The carriage joins tool plate, guide and screw of a linear slide. x from its middle, y from the centreline, z from the mounting face.

- Guide: 4.762 mm balls at y ±15.5, z 12; returning at y ±7.3.
- Ball-return caps at x ±45.25: M2 at y ±12.5, z 17; 2 mm pegs at y ±2.4, z 11.
- Ball nut 24 x 36 mm at z 27.5; set screw at x −7.5; M26 x 1 ring from +x.
- End-block lugs, 12 mm radius round the screw, pass over the caps.
- Base channel: floor z 7.5; ribs at y ±15.7, up to z 23.
- Side walls: y ±16.4, closing to ±10.9 at z 45.6 to 48.
- Tool plate, z 60: M5 at (±26, ±21), 3 mm pins at (0, ±21).
- Cover, z 57.5: M2.5 at (±13, ±21).
- Strip deflectors, z 51.6: M2 at (±24.5, ±5).
- Dust strip, 31 mm wide: crosses the deck at z 55.3.
- Grease nipples M4: x 7.5, z 52, both sides.
- Rubber bumpers: meet the neck and shoulders at x ±32.

Loads: 144 N m roll, 103 N m pitch or yaw, 334 N thrust, 2 kN from a bumper. 1,500 yearly.

Ball tracks need a hard skin and the threads a tough core, so the material is 16MnCr5, case-hardened with the threads masked. The branching shape is investment-cast; tracks, nut seat and pads are ground last.

The section follows the slot: 31 mm wide round the nut, 19.4 mm at the neck, which clears the wall lips by 1.2 mm, and 49.6 mm across the deck. Roll loads each ball row with 144 / 0.031 = 4.6 kN. The tracks are gothic arches with a radius of 0.51 ball diameter, so they carry force up, down and sideways.

For pitch the tracks are 90.5 mm long, under a body of only 64 mm. Their ends are hollowed to 13.4 mm radius and so pass beneath the lugs.

The nut sits against a shoulder at x −18. A groove round it leads grease from either nipple to the nut and the return bores. Six pads stand 2.5 mm proud, so on top only they need grinding.

The part in CadQuery (millimetres):

```python
"""Carriage."""

import math
import cadquery as cq

AXIS_Z = 27.5
TABLE_Z = 60
PITCH = {2: 0.4, 2.5: 0.45, 3: 0.5, 4: 0.7, 5: 0.8, 6: 1}
SLIP = 0.02
BALL_D, BALL_Y, BALL_Z, RETURN_Y, TRACK_L = 4.762, 15.5, 12, 7.3, 90.5  # 3/16 inch balls
ARCH_R, CONTACT_ANGLE = 0.51 * BALL_D, 45
ARCH_SHIFT = (ARCH_R - BALL_D / 2) * math.sin(math.radians(CONTACT_ANGLE))  # of each arc's centre from the ball's, across and up
ROOT_D, ROOT_DEPTH = 1.587, 2.5  # relief in the arch's root
ENTRY, CROWN = 0.3, 0.01
TRACK_ENDS = [(0, ENTRY), (0.8, CROWN), (4, 0)]
RETURN_D = 5.1
WAVE_X = 20
PASSAGE_D = 15
NUT_D = 24
NUT_L = 36
NUT_FLAT = 11
CARRIAGE_L, BODY_Y, BODY_Z, NECK_Y, SHOULDER_Z, SLOPE = 64, 15.5, 8, 9.7, 32.6, 30
RUNNER_Y, RUNNER_TOP, HIP_Z, CRADLE_R = 14.7, 19.8, 23.5, 13.4  # the runner carries the tracks, and passes under the end blocks' lugs
ROOT_R, STEP_ROOT, PAD_ROOT = 1, 0.76, 0.5
NECK_Z = SHOULDER_Z + (BODY_Y - NECK_Y) / math.tan(math.radians(SLOPE))
DECK_Y, DECK_Z, RAIL_Z, TROUGH_Y, TROUGH_Z, STEP_Z, STEP_R = 24.8, 48.6, 57.5, 17.2, 54.8, 51.6, 3.3
PAD_L, LOAD_X, LOAD_Y, PIN_D, PIN_DEPTH = 12, 26, 21, 3, 6
COVER_X = LOAD_X / 2
GREASE_X, GREASE_Z = 7.5, 52
GREASE_D, NIPPLE_TAP, STOPPER_D, STOPPER_TAP = 2, 5.2, 2, 5
GROOVE_W, GROOVE_D, RELIEF_D, BAY_D, BAY_IN = 2, 26, 25, 20, 0.4  # in the nut's seat
RING_D, RING_PITCH, RING_TAP, RING_CORE = 26, 1, 10.5, 12  # behind the tap's lead the thread is full for 8, and the ring takes 7.5
CAP_SCREWS = [(-12.5, 17), (12.5, 17)]
CAP_TAP = 5.5
PEGS = [(-2.4, 11), (2.4, 11)]
PEG_D = 2
PEG_L = 1.5
DEFLECTOR_SCREWS = [(24.5, -5), (24.5, 5)]
DEFLECTOR_TAP = 4.5
LOW = (True, True, False)


def both_sides(half):
    """A whole outline from its right half, listed from bottom to top."""
    return [*half, *[(-y, z) for y, z in reversed(half)]]


def level(z):
    """The horizontal plane at that height."""
    return cq.Plane(origin=(0, 0, z), xDir=(1, 0, 0), normal=(0, 0, 1))


def across(x, way=1):
    """The plane of an end face that looks along way; its coordinates are y and z, mirrored in y where it looks back."""
    return cq.Plane(origin=(x, 0, 0), xDir=(0, way, 0), normal=(way, 0, 0))


def flank(y):
    """The plane of a side face; its coordinates are x and z, mirrored in x on the +y side."""
    side = math.copysign(1, y)
    return cq.Plane(origin=(0, y, 0), xDir=(-side, 0, 0), normal=(0, side, 0))


def turned(points):
    """A solid of revolution about Z from (radius, z) points."""
    return cq.Workplane("XZ").polyline(points).close().revolve(360, (0, 0, 0), (0, 1, 0))


def bore(*steps, lead_in=0.0):
    """A hole that goes down from Z = 0 in steps of (diameter, depth)."""
    points, z = [(0, 0)], 0
    for d, depth in steps:
        points += [(d / 2 + lead_in, 0), (d / 2, -lead_in)] if lead_in and not z else [(d / 2, z)]
        z = -depth
        points.append((d / 2, z))
    return turned([*points, (0, z)])


def core_depth(m, depth):
    return depth + 3 * PITCH[m]


def tapped(m, depth):
    """A blind thread, with its core hole three pitches deeper."""
    return bore((m, depth), (m - PITCH[m], core_depth(m, depth)))


def placed(tool, plane, point):
    """The tool, moved to a point on a plane."""
    x, y = point
    return cq.Workplane(obj=tool.val().moved(cq.Location(plane) * cq.Location((x, y, 0))))


def cut(body, tool, plane, points):
    for point in points:
        body = body.cut(placed(tool, plane, point))
    return body


def track_profile(radius, length, ends):
    """(radius, place) points along a track, which widens toward both ends."""
    return [*[(radius + wider, at - length / 2) for at, wider in ends], *[(radius + wider, length / 2 - at) for at, wider in reversed(ends)]]


def groove(y, side, length, ends):
    """The room in the track on that side of a ball row: the gothic arch's two flanks, and the relief in its root."""
    half = length / 2
    arc_room = turned([(0, -half), *track_profile(ARCH_R, length, ends), (0, half)])
    flank_room = placed(arc_room, across(0), (-side * ARCH_SHIFT, -ARCH_SHIFT)).intersect(
        cq.Workplane("XY").box(2 * length, 4 * ARCH_R, 2 * ARCH_R, centered=LOW)
    )
    relief = cq.Workplane("YZ", origin=(-half, side * (ROOT_DEPTH - ROOT_D / 2), 0)).circle(ROOT_D / 2).extrude(length)
    return flank_room.mirror("XY", union=True).union(relief).translate((0, y, BALL_Z))


PADS_X = (-LOAD_X, 0, LOAD_X)
LOAD_HOLES = [(s * LOAD_X, t * LOAD_Y) for s in (-1, 1) for t in (-1, 1)]
PIN_HOLES = [(0, -LOAD_Y), (0, LOAD_Y)]
COVER_HOLES = [(s * COVER_X, t * LOAD_Y) for s in (-1, 1) for t in (-1, 1)]
DEFLECTOR_HOLES = [(s * x, y) for s in (-1, 1) for x, y in DEFLECTOR_SCREWS]
RETURN_BORES = [(-RETURN_Y, BALL_Z), (RETURN_Y, BALL_Z)]
BAY_SHARE = 1 - ((RETURN_D + BAY_D) / 2 - BAY_IN) / math.hypot(RETURN_Y, AXIS_Z - BALL_Z)
BAYS = [(y * BAY_SHARE, (z - AXIS_Z) * BAY_SHARE) for y, z in RETURN_BORES]


def runner(length):
    """The runner; the lugs and the nut ring pass through its cradle."""
    cradle = cq.Workplane("YZ", origin=(-length, 0, AXIS_Z)).circle(CRADLE_R).extrude(2 * length)
    return (
        cq.Workplane("XY", origin=(0, 0, BODY_Z))
        .box(length, 2 * RUNNER_Y, RUNNER_TOP - BODY_Z, centered=LOW)
        .cut(cradle)
    )


def carriage_body(stock=0.0):
    """The carriage as it is cast; stock lies on its runner's ends, its pads and the edges of its deck."""
    edge = DECK_Y + stock
    outline = both_sides([
        (RUNNER_Y, BODY_Z), (RUNNER_Y, HIP_Z), (BODY_Y, HIP_Z + BODY_Y - RUNNER_Y), (BODY_Y, SHOULDER_Z), (NECK_Y, NECK_Z), (NECK_Y, DECK_Z),
        (edge, DECK_Z), (edge, RAIL_Z), (TROUGH_Y, RAIL_Z), (TROUGH_Y, TROUGH_Z)])
    pads = (
        cq.Workplane("XY", origin=(0, 0, RAIL_Z))
        .pushPoints([(x, s * (edge + TROUGH_Y) / 2) for x in PADS_X for s in (-1, 1)])
        .box(PAD_L, edge - TROUGH_Y, TABLE_Z + stock - RAIL_Z, centered=LOW)
    )
    return (
        cq.Workplane("YZ", origin=(-CARRIAGE_L / 2, 0, 0))
        .polyline(outline)
        .close()
        .extrude(CARRIAGE_L)
        .edges("|X")
        .filter(lambda e: abs(abs(e.Center().y) - NECK_Y) < 1e-4 or abs(e.Center().z - TROUGH_Z) < 1e-4)
        .fillet(ROOT_R)
        .union(runner(TRACK_L + 2 * stock))
        .edges()
        .filter(lambda e: abs(abs(e.Center().x) - CARRIAGE_L / 2) < 1e-4 and e.Center().z < RUNNER_TOP + 0.1)
        .fillet(PAD_ROOT)
        .union(pads)
        .edges("|Y")
        .filter(lambda e: abs(e.Center().z - RAIL_Z) < 1e-4)
        .fillet(PAD_ROOT)
    )


def deflector_seat():
    """Its middle lies at the carriage's end."""
    return (
        cq.Workplane("XY")
        .rect(CARRIAGE_L - 2 * WAVE_X + 2 * STEP_ROOT, 2 * (TROUGH_Y - ROOT_R))
        .extrude(RAIL_Z - STEP_Z)
        .edges("|Z")
        .fillet(STEP_R)
        .faces("<Z")
        .edges()
        .fillet(STEP_ROOT)
    )


half, top, trough = CARRIAGE_L / 2, level(TABLE_Z), level(TROUGH_Z)
body = carriage_body()
body = cut(body, deflector_seat(), level(STEP_Z), [(-half, 0), (half, 0)])
for side in (-1, 1):
    body = body.cut(groove(side * BALL_Y, -side, TRACK_L, TRACK_ENDS))

# The ball nut's seat, closed by the nut ring, with a relief for the grinding wheel.
nut_seat = bore((RING_D, RING_TAP), (RING_D - RING_PITCH, RING_CORE), (NUT_D + SLIP, half + NUT_L / 2), (PASSAGE_D, CARRIAGE_L))
body = cut(body, nut_seat, across(half), [(0, AXIS_Z)])
body = cut(body, bore((RING_D, PAD_ROOT)), across(half + PAD_ROOT), [(0, AXIS_Z)])
body = cut(body, bore((RELIEF_D, GROOVE_W)), across(GROOVE_W - NUT_L / 2), [(0, AXIS_Z)])

for end in (across(-TRACK_L / 2, -1), across(TRACK_L / 2)):
    body = cut(body, bore((RETURN_D, TRACK_L / 2), lead_in=ENTRY), end, RETURN_BORES)
    body = cut(body, tapped(2, CAP_TAP), end, CAP_SCREWS)
    body = cut(body, bore((PEG_D, PEG_L + 0.5)), end, PEGS)

body = cut(body, bore((5, TABLE_Z - DECK_Z)), top, LOAD_HOLES)
body = cut(body, bore((PIN_D, PIN_DEPTH), (PIN_D - 0.2, PIN_DEPTH + 1), lead_in=0.3), top, PIN_HOLES)
body = cut(body, bore((2.5, TABLE_Z - DECK_Z)), top, COVER_HOLES)
body = cut(body, tapped(2, DEFLECTOR_TAP), level(STEP_Z), DEFLECTOR_HOLES)
body = cut(body, bore((4, TROUGH_Z - AXIS_Z - NUT_FLAT + 1)), trough, [(-GREASE_X, 0)])

# Grease way: from both nipples to the middle, down to the nut, and round the nut to the guide's balls.
grease_way = cq.Workplane("YZ", origin=(GREASE_X - GROOVE_W / 2, 0, AXIS_Z)).circle(GROOVE_D / 2).extrude(GROOVE_W)
for y, z in BAYS:
    grease_way = grease_way.union(
        cq.Workplane("YZ", origin=(GREASE_X - GROOVE_W / 2, y, AXIS_Z + z)).circle(BAY_D / 2).extrude(GROOVE_W)
    )
body = body.cut(grease_way)
body = cut(body, bore((STOPPER_D, STOPPER_TAP), (STOPPER_D - PITCH[STOPPER_D], TROUGH_Z - AXIS_Z)), trough, [(GREASE_X, 0)])
nipple = bore((4, NIPPLE_TAP), (4 - PITCH[4], core_depth(4, NIPPLE_TAP)), (GREASE_D, DECK_Y))
for side in (-1, 1):
    body = cut(body, nipple, flank(side * DECK_Y), [(-side * GREASE_X, GREASE_Z)])

result = body
```
